Joins a small arm's turntable to its slewing bearing, through a shaft seal. Heights are from the bearing's top face.

Bearing: the inner ring has a 20 bore and six M3 threads on a 28 circle; its top face reaches out to 41 in diameter. Turntable: underside at 9.5, centred only by this part's screws, which come down through it. Seal: for a 35 mm shaft, already in place when this part is pushed in from above; its lips run at about 2.5 and 7. A cable liner, 12.7 in diameter, passes through the middle. The liner has a collar inside the bearing, whose top is 5.4 below the datum.

The arm turns at 90°/s and tilts the joint with up to 21 N m at stall. Wet dust outside, grease inside. Thirty a year.

At 90°/s the seal's lips slide at only 1.57 × 17.5 = 27 mm/s, so an anodised aluminium surface will serve and no hardened sleeve is needed. I turn the hub from 6061-T6 bar.

The body is 35 in diameter and 9.5 high. Its lower rim is chamfered over 1.5 mm to lead it through the seal, and the chamfer ends 1 mm short of the lower lip.

A spigot of 19.96 centres it in the bearing. It is 5 long and stops 0.4 above the liner's collar. The bore is 13, free of the liner.

Six 3.4 holes on the 28 circle let the screws clamp turntable and hub to the ring together. At 21 N m the most loaded screw takes 4 × 21 / (6 × 0.028) = 500 N, about 100 MPa on an M3.

The model, in CadQuery:

```python
"""Turntable hub, drawn upside down: z = 0 is the face under the turntable, and the bearing's top face lies at z = 9.5."""

import cadquery as cq

CLEAR = {2: 2.4, 2.5: 2.9, 3: 3.4, 4: 4.5, 5: 5.5, 6: 6.6, 8: 9, 10: 11}
DECK_Z = (392, 398)
SEAL_D = 35  # shaft diameter
SLEW_BORE = 20
SLEW_H = 12
SLEW_PCI = 28
HOUSING_POCKET = 12.5
SLEW_Z = DECK_Z[0] - HOUSING_POCKET
TURN_HUB_D, HUB_LEAD, SPIGOT_L, SPIGOT_PLAY, CABLE_BORE = SEAL_D, 1.5, 5, 0.04, 13
SPIGOT_R = (SLEW_BORE - SPIGOT_PLAY) / 2
TURNTABLE_Z = (401, 409)
TURN_HUB_H = TURNTABLE_Z[0] - SLEW_Z - SLEW_H


def spigot_profile(z):
    """Enters the slewing bearing's bore from the face at z; the rim's chamfer leads through the seal."""
    return [(SPIGOT_R - 0.5, z + SPIGOT_L), (SPIGOT_R, z + SPIGOT_L - 0.5), (SPIGOT_R, z), (TURN_HUB_D / 2 - HUB_LEAD / 2, z), (TURN_HUB_D / 2, z - HUB_LEAD)]


hub = (
    cq.Workplane("XZ")
    .polyline([(CABLE_BORE / 2, TURN_HUB_H + SPIGOT_L), *spigot_profile(TURN_HUB_H), (TURN_HUB_D / 2, 0), (CABLE_BORE / 2, 0)])
    .close()
    .revolve(360, (0, 0, 0), (0, 1, 0))
)
screw_holes = (
    cq.Workplane("XY")
    .polarArray(SLEW_PCI / 2, 0, 360, 6)
    .circle(CLEAR[3] / 2)
    .extrude(TURN_HUB_H)
)

result = hub.cut(screw_holes)
```
